An air propeller's motor and the duct round it both hang from one short level arm on top of a post.

Datum: the centre of the arm's fore end, with x aft.
- Post: 20 mm square tube, its centre at x = 102, its top 10 mm below the arm's axis.
- Motor holder: a round stem of 17.6 mm that goes 86 mm into the arm, with a flange against the fore end.
- Duct: eight M4 rods at x = 8 and 76, pointing up, down, left and right. They screw into the stem, and a nut on each bears on the arm.
- Four motor screws with 5.5 mm heads, on a 35 mm circle at 45°, must be reachable from behind with a straight key.
- Worst load: 300 N sideways at x = -77.
- Spray and vibration. 20 a year.

Square tube suits this better than round. It gives all eight nuts a flat seat and stands squarely on the post. I take 304, 20 mm with a 1 mm wall: its 18 mm bore guides the stem with 0.2 mm to spare each side.

The weak section is at the rear rods, where the side push makes 300 x 153 = 46 N m. With two 4.5 mm holes out of the loaded walls about 353 mm³ of section modulus is left, so 130 MPa, against a yield of about 210. I don't count the help of the stem inside.

The motor's screws lie off the tube's corners, and their heads clear these by about 1.4 mm, so the key passes. The arm is sawn square at 112 mm, flush with the post's aft face. The holes are drilled through both walls, so opposite rods line up.

The part in FreeCAD (millimetres):

```python
"""Motor arm."""

import FreeCAD as App
import Part
from FreeCAD import Vector

TUBE, WALL, TUBE_R = 20, 1, 2  # square 304 tube
POST_X = 325
MOTOR_X = 219
HUB_FLANGE = (43, 4)
ARM_X0, ARM_X1 = MOTOR_X + HUB_FLANGE[1], POST_X + TUBE / 2
SPOKES = [(x, turn) for x in (231, 299) for turn in (0, 90)]  # pairs of opposite spokes: x, and degrees from level
SPOKE_HOLE = 4.5
Y, Z = Vector(0, 1, 0), Vector(0, 0, 1)


def rounded_bar(length, size, radius):
    """A square bar along x with its long edges rounded."""
    bar = Part.makeBox(length, size, size, Vector(0, -size / 2, -size / 2))
    return bar.makeFillet(radius, [e for e in bar.Edges if e.BoundBox.XLength > length / 2])


length = ARM_X1 - ARM_X0
tube = rounded_bar(length, TUBE, TUBE_R).cut(rounded_bar(length, TUBE - 2 * WALL, TUBE_R - WALL))

holes = []
for x, turn in SPOKES:
    way = Z if turn else Y
    holes.append(Part.makeCylinder(SPOKE_HOLE / 2, 2 * TUBE, Vector(x - ARM_X0, 0, 0) - way * TUBE, way))

result = tube.cut(holes)
Part.show(result)
```
